We need 3,000 floors a year for the case of a portable mains heater; each carries a 1.5 kg power stage on six standoffs with 4.2 mm shanks, at 45, 180 and 253 mm from the case's front edge and 68 mm either side of the middle. Folded end panels lap under the floor, their upright inner faces at 1.7 and 281.3 mm and their corner flanges reaching in to 16 and 267 mm; their 4.5 mm holes lie at 16 mm (48 and 67 mm off the middle) and at 267 mm (39 and 67 mm off it), and the outer ones also take the rubber feet. The cover's sides pass 83.8 mm off the middle, the floor must be earthed through the panels, and a lift at four times the weight loads it with 1.5 x 4 x 9.81 = 59 N.

This floor hangs between two rows of screws 251 mm apart and has to conduct earth, so I fold it from 1.2 mm DC01 steel. Left flat, it would sag about 3.9 mm under 59 N in its middle (59 x 251³ / (48 x 210,000 x 24)). A rim 14.8 mm high along each side prevents that.

Over the rims it measures 167 mm, 0.3 mm clear of the cover on each side. The rims run from 18 to 265 mm and stop 2 mm short of the panels' corner flanges. The floor itself ends 1.8 mm from the upright faces, to clear the bends at their feet.

The eight screw points are drawn up as collars and tapped M4. That gives 2.5 mm of thread, where the bare sheet would give 1.2. Six plain 4.2 mm holes take the standoffs. The steel is powder coated against rust, but threads and screw seats stay bare, so that earth can pass.

The model, in CadQuery:

```python
"""Base."""

import cadquery as cq

SIDES = (-1, 1)
STANDOFF_D = 4.2
SHEET, BEND_R = 1.2, 1.2
COLLAR_H = 1.3  # drawn collar, tapped M4
CASE_L = 283
CASE_W = 170
FOOT_H = 12
WALL_Y = CASE_W / 2 - SHEET
PANEL_GAP = 0.3
RELIEF_Y = 80.5
BASE_Z, BASE_IN, BASE_RIM_IN, BASE_RIM_TOP = FOOT_H + SHEET, 3.5, 18, 28
FOOT_IN = 16
FOOT_Y = 67
SOLE_SCREW_Y = 48, 39  # inner screws, off the middle: front, rear
FEET = [(x, s * FOOT_Y) for x in (FOOT_IN, CASE_L - FOOT_IN) for s in SIDES]
SOLE_SCREWS = [(x, s * y) for x, y in zip((FOOT_IN, CASE_L - FOOT_IN), SOLE_SCREW_Y) for s in SIDES]
POWER_X = 149
POWER_HOLES = [(x, s * 68) for x in (-104, 31, 104) for s in SIDES]
BASE_COLLARS = FEET + SOLE_SCREWS
POWER_POSTS = [(POWER_X + x, y) for x, y in POWER_HOLES]


def pierce(body, places, d):
    """Holes through the floor and any collars on it."""
    holes = (
        cq.Workplane("XY", origin=(0, 0, BASE_Z - SHEET))
        .pushPoints(places)
        .circle(d / 2)
        .extrude(3 * SHEET + COLLAR_H)
    )
    return body.cut(holes)


def collars(body, places):
    """Drawn collars, tapped M4, that stand on the given places."""
    rings = (
        cq.Workplane("XY", origin=(0, 0, BASE_Z + SHEET))
        .pushPoints(places)
        .circle((4 + SHEET) / 2)
        .extrude(COLLAR_H)
    )
    return pierce(body.union(rings), places, 4)


def tray(z, wide, rim, start, end):
    """A floor with a rim folded up along each side."""
    middle = (start + end) / 2
    inside = (
        cq.Workplane("XY", origin=(middle, 0, z + SHEET))
        .box(end - start, wide - 2 * SHEET, rim, centered=(True, True, False))
        .edges("|X and <Z")
        .fillet(BEND_R)
    )
    return (
        cq.Workplane("XY", origin=(middle, 0, z))
        .box(end - start, wide, rim, centered=(True, True, False))
        .edges("|X and <Z")
        .fillet(BEND_R + SHEET)
        .cut(inside)
    )


base = cq.Workplane("XY", origin=(CASE_L / 2, 0, BASE_Z)).box(
    CASE_L - 2 * BASE_IN, 2 * RELIEF_Y, SHEET, centered=(True, True, False)
)
base = base.union(
    tray(BASE_Z, 2 * (WALL_Y - PANEL_GAP), BASE_RIM_TOP - BASE_Z, BASE_RIM_IN, CASE_L - BASE_RIM_IN)
)
base = collars(base, BASE_COLLARS)
base = pierce(base, POWER_POSTS, STANDOFF_D)

result = base
```
